- Holds the left side of a small pilot's camera in a drone's nose and keeps vibration out of the picture.
- Datum: the camera's tilt screw, y aft, z up.
- It fits a window in a metal web 1.6 mm thick. Window corners (y, z): (-9.5, -2.5), (-3.8, 9.3), (4.5, 12), (13.7, 11), (5.5, -8.7), (-7, -8), all with 2 mm radii.
- On the camera's side, a flat at least 0.9 mm wide surrounds the window.
- The camera's flank is 3.4 mm from the web for a 20 mm camera; a 19 mm one must also fit.
- M2 camera screws; the tilt is set by hand.
- Load: about 5 N (a 10 g camera in a 50 g knock).
- It must go in without glue or tools.
- 1,500 a year.

The insert must isolate, grip and snap in, which points to a rubber. Silicone stays soft in the cold, and stretches enough to be pushed through a window and spring out behind it.

It is shaped like a grommet. On the camera's side a flange 3.4 mm thick fills the space to a 20 mm camera and overlaps the window by 0.8 mm. For a 19 mm camera the M2 screws draw the soft flanges in. The middle is 1.6 mm long, like the web, and 0.2 mm oversize all round, so it cannot rattle. Beyond the web a lip 0.8 mm thick stands 0.7 mm outside the window's edge; its outer edge is bevelled by 0.5 mm to lead it through.

A 2.2 mm hole takes the tilt screw. Two more holes and a short slot of the same width give other places for M2 screws. The flange's edge toward the camera has a 0.8 mm bevel.

The model, in CadQuery:

```python
"""Left camera insert. x = 0 is the shoulder that lies on the web, with the camera toward -x; the tilt screw is at y = -114.5, z = 23."""

import math

import cadquery as cq

M2_CLEAR = 2.2
CAGE_GAP = 26
RING_T = 5
RING_WEB = 1.6
CAMERA_W = 20
RING_STEP = 0.4  # on the camera's side the web lies this much deeper than the metal ring round it
RING_WINDOW = [(-124, 20.5), (-118.3, 32.3), (-110, 35), (-100.8, 34), (-109, 14.3), (-121.5, 15)]
RING_WINDOW_R = 2
INSERT_FLANGE, INSERT_GRIP = 0.8, 0.2
INSERT_BEVEL = 0.8
INSERT_LIP, INSERT_LIP_T = 0.7, 0.8  # buttons through the web like a grommet
CAMERA_HOLES = [(-114.5, 23), (-114.5, 17.5), (-107, 31.5)]
CAMERA_SLOT = ((-111, 29), (-112.2, 26))


def window_plug(start, length, grown):
    """The window's outline, grown all round and extruded along x from start."""
    return (
        cq.Workplane("YZ", origin=(start, 0, 0))
        .polyline(RING_WINDOW)
        .close()
        .offset2D(grown, "intersection")
        .extrude(length)
        .edges("|X")
        .fillet(RING_WINDOW_R + grown)
    )


flange = (CAGE_GAP - CAMERA_W) / 2 + RING_STEP
part = (
    window_plug(-flange, flange, INSERT_FLANGE)
    .union(window_plug(0, RING_WEB, INSERT_GRIP))
    .union(window_plug(RING_WEB, INSERT_LIP_T, INSERT_LIP))
)
part = part.faces(">X").edges().chamfer(INSERT_LIP - INSERT_GRIP)
part = part.faces("<X").edges().chamfer(INSERT_BEVEL)

holes = cq.Workplane("YZ").pushPoints(CAMERA_HOLES).circle(M2_CLEAR / 2).extrude(RING_T, both=True)

a, b = CAMERA_SLOT
slot = (
    cq.Workplane("YZ")
    .center((a[0] + b[0]) / 2, (a[1] + b[1]) / 2)
    .slot2D(math.dist(a, b) + M2_CLEAR, M2_CLEAR, math.degrees(math.atan2(b[1] - a[1], b[0] - a[0])))
    .extrude(RING_T, both=True)
)

result = part.cut(holes).cut(slot)
```
